Worn carbon brushes must come out of a 110 V hand tool from outside, so each of its two brush holders is closed by a removable cap, which a screwdriver turns. Distances count from the motor's axis: the holder has an M12 x 1 inner thread from its floor at 20 mm to 25.8, round a live brass tube, 5 mm square, that ends at 25.2; on that end lies the brush's plate, 5.5 mm square with corners rounded to 1 mm, and 0.6 mm thick, which the cap must press down for contact, against a brush spring of 0.6 N; and the housing's 12.4 mm hole opens at 27.4. The brushes run warm, dust is about, the user's hand can touch the cap, and the yearly need is 10,000.

The cap stands between a hand and live brass, next to a warm brush. It is pressed from bakelite, which insulates and doesn't soften with heat.

It has to bear on the plate and nowhere else. The inner roof therefore meets the plate at 25.8 mm, while the skirt ends at 20.6 mm, 0.6 mm above the holder's floor. That leaves 5.2 mm of engaged thread.

The hollow is 7.6 mm wide at the roof, so it clears the tube's diagonal of 5 × √2 = 7.1 mm, and it widens slightly toward its mouth for release from the mould.

The roof is 3.2 mm thick in the middle. A screwdriver slot, 8 mm long, 1.2 mm wide and 1.6 mm deep, still leaves 1.6 mm of bakelite over the live plate.

The top is a shallow dome that stands 1.6 mm out of the housing, with its rim 0.4 mm above the hole's edge.

The model, in FreeCAD:

```python
"""Brush cap."""

import math
import FreeCAD as App
import Part
from FreeCAD import Vector

COMMUTATOR_R = 7.5
BRUSH_W = 4
CARBON_L = 11
BRUSH_SPRING_L = 7
BRUSH_PLATE_T = 0.6
TUBE_END = round(math.sqrt(COMMUTATOR_R**2 - BRUSH_W**2 / 4) + CARBON_L + BRUSH_SPRING_L, 2)
BRUSH_THREAD = 12
BRUSH_CAP_Y = 20.6
BRUSH_CAP_BORE = 7.6
BRUSH_CAP_RIM = 27.8
BRUSH_CAP_TOP = 29


def rib(x, y, long, wide, tip, root, draft):
    """A drafted block of that size at its tip, which grows toward its root."""
    grow = 2 * abs(root - tip) * math.tan(math.radians(draft))
    ends = []
    for z, l, w in ((tip, long, wide), (root, long + grow, wide + grow)):
        ends.append(Part.makePolygon([
            Vector(x - l / 2, y - w / 2, z),
            Vector(x + l / 2, y - w / 2, z),
            Vector(x + l / 2, y + w / 2, z),
            Vector(x - l / 2, y + w / 2, z),
            Vector(x - l / 2, y - w / 2, z),
        ]))
    return Part.makeLoft(ends, True, True)


r, bore, seat = BRUSH_THREAD / 2, BRUSH_CAP_BORE / 2, TUBE_END + BRUSH_PLATE_T
top, rim = Vector(0, 0, BRUSH_CAP_TOP), Vector(r, 0, BRUSH_CAP_RIM)
outline = Part.makePolygon([
    top,
    Vector(0, 0, seat),
    Vector(bore, 0, seat),
    Vector(bore + 0.1, 0, BRUSH_CAP_Y),
    Vector(r, 0, BRUSH_CAP_Y),
    rim,
])

# domed top, level at the axis
rise = BRUSH_CAP_TOP - BRUSH_CAP_RIM
dome_r = (r**2 + rise**2) / (2 * rise)
middle = Vector(r / 2, 0, BRUSH_CAP_TOP - dome_r + math.sqrt(dome_r**2 - r**2 / 4))
dome = Part.Arc(rim, middle, top).toShape()

profile = Part.Face(Part.Wire(outline.Edges + [dome]))
cap = profile.revolve(Vector(0, 0, 0), Vector(0, 0, 1), 360)
cap = cap.cut(rib(0, 0, 8, 1.2, BRUSH_CAP_TOP - 1.6, BRUSH_CAP_TOP + 1, 2))  # screwdriver slot

result = cap
Part.show(result)
```
